On a toy loader's fork, one of these stands outside each hinge ear, clamps it and carries a bracket with tines. 40,000 a year.

Distances run outward from the face toward the ear:
- That face presses on a 6 mm disc spring with 125 N.
- The force comes from an M3 x 16 screw along the axis, with a slotted head 4 across and 2.2 high. Its thread begins in another piece 2.1 mm beyond the face, and at least 4.5 mm must engage. The head should not stick out.
- The bracket lies flat on the front, 4.2 from the axis, and must not rock. An M3 set screw 2.25 mm out fixes it and also locks the clamp screw.
- The range's accessories need a second M3 hole, 10.5 mm from the first.
- Fingers touch it often.

The clamp screw's length fixes where its head must sit. With the head 9 mm from the inner face, 16 - 9 - 2.1 leaves 4.9 mm in the thread. I make the piece 15 mm long and sink the head in a mouth 5.1 across and 6 deep, where a screwdriver still reaches it. Inside that the bore is 3.1, so the head bears on about 5 mm², or 25 MPa, which steel takes easily.

The body is 6.5 mm round, with a flat at 4.2 from the axis for the bracket to lie on, 3.4 wide between corners rounded by 0.5. Above the bore the flat leaves 2.65 mm of steel, about five turns of M3 for the set screw, which runs through to the clamp screw's shank. The accessory hole opens into the mouth.

Cold-formed C10C gives section and mouth together. Two holes are then tapped, and the piece is zinc plated.

The rim round the mouth is only 0.4 mm wide at its thinnest, so sharp outer edges at the ends would be wrong for a piece that fingers touch. Tumbling before the holes are tapped rounds both by 0.2 mm. That leaves 0.2 mm of flat rim at the mouth, and an inner face still flat over 6.1 mm for the 6 mm disc spring.

The model, in build123d:

```python
"""Fork sleeve. A barrel with a wide mouth at its +X end, which hides the head of its clamp screw.
The origin is on the axis, halfway along; the face toward the ear is at x = -7.5."""

import math
from build123d import *

M3 = 3
HOLE_PITCH = 10.5  # of every tapped pair and every pair of sockets in the kit
BARREL_D, FLAT_AT, FLAT_W, FLAT_R = 6.5, 4.2, 4.4, 0.5
SLEEVE_BORE = 5.1
BARREL_L, BARREL_BORE = 15, 3.1  # clears the M3 clamp screw
MOUTH_DEPTH = 6  # a clamp screw sits on the floor of each fork sleeve's mouth
LEAD_IN, THREAD_MOUTH = 0.3, 3.2
END_R = 0.2  # on the outer edge of each end, as fingers touch it; the disc spring still lies on flat steel
DOWN = (Align.CENTER, Align.CENTER, Align.MAX)


def barrel_section(grow=0.0):
    """The section of every sleeve and barrel, with its flat toward +Y."""
    r, corner, x, y = BARREL_D / 2 + grow, FLAT_R + grow, FLAT_W / 2 - FLAT_R, FLAT_AT - FLAT_R
    rise = math.atan2(y, x) - math.acos((r - corner) / math.hypot(x, y))
    low = (r * math.cos(rise), r * math.sin(rise))
    high = (x + corner * math.cos(rise), y + corner * math.sin(rise))
    with BuildSketch() as section:
        with BuildLine():
            ThreePointArc(low, (0, -r), (-low[0], low[1]))
            for side in (1, -1):
                Line((side * low[0], low[1]), (side * high[0], high[1]))
                RadiusArc((side * high[0], high[1]), (side * x, y + corner), -side * corner)
            Line((x, y + corner), (-x, y + corner))
        make_face()
    return section.sketch


def barrel_blank(length):
    """Axis X, flat toward +Y."""
    section = Plane.ZY * barrel_section()
    with BuildPart() as blank:
        extrude(section, amount=length / 2, both=True)
    return blank.part


def cross_holes(depth):
    with BuildPart() as holes:
        with Locations(Plane.ZX.offset(FLAT_AT)):
            with GridLocations(0, HOLE_PITCH, 1, 2):
                Cylinder(M3 / 2, depth, align=DOWN)
                Cone(M3 / 2, THREAD_MOUTH / 2, (THREAD_MOUTH - M3) / 2, align=DOWN)
    return holes.part


def both_ends(length):
    """The end faces of a barrel, with +Z pointing out."""
    return Plane.YZ.offset(length / 2), Plane.ZY.offset(length / 2)


def bored_barrel(length, bore, cross_depth=FLAT_AT):
    blank, holes = barrel_blank(length), cross_holes(cross_depth)
    with BuildPart() as barrel:
        add(blank)
        Cylinder(bore / 2, length, rotation=(0, 90, 0), mode=Mode.SUBTRACT)
        with Locations(*both_ends(length)):
            Cone(bore / 2, bore / 2 + LEAD_IN, LEAD_IN, align=DOWN, mode=Mode.SUBTRACT)
        add(holes, mode=Mode.SUBTRACT)
    return barrel.part


def make_hinge_barrel():
    return bored_barrel(BARREL_L, BARREL_BORE)


barrel = make_hinge_barrel()
with BuildPart() as sleeve:
    add(barrel)
    with Locations(both_ends(BARREL_L)[0]):
        Cylinder(SLEEVE_BORE / 2, MOUTH_DEPTH, align=DOWN, mode=Mode.SUBTRACT)
        Cone(SLEEVE_BORE / 2, SLEEVE_BORE / 2 + LEAD_IN, LEAD_IN, align=DOWN, mode=Mode.SUBTRACT)
    ends = sleeve.faces().sort_by(Axis.X)
    fillet([edge for end in (ends[0], ends[-1]) for edge in end.outer_wire().edges()], END_R)

result = sleeve.part
```
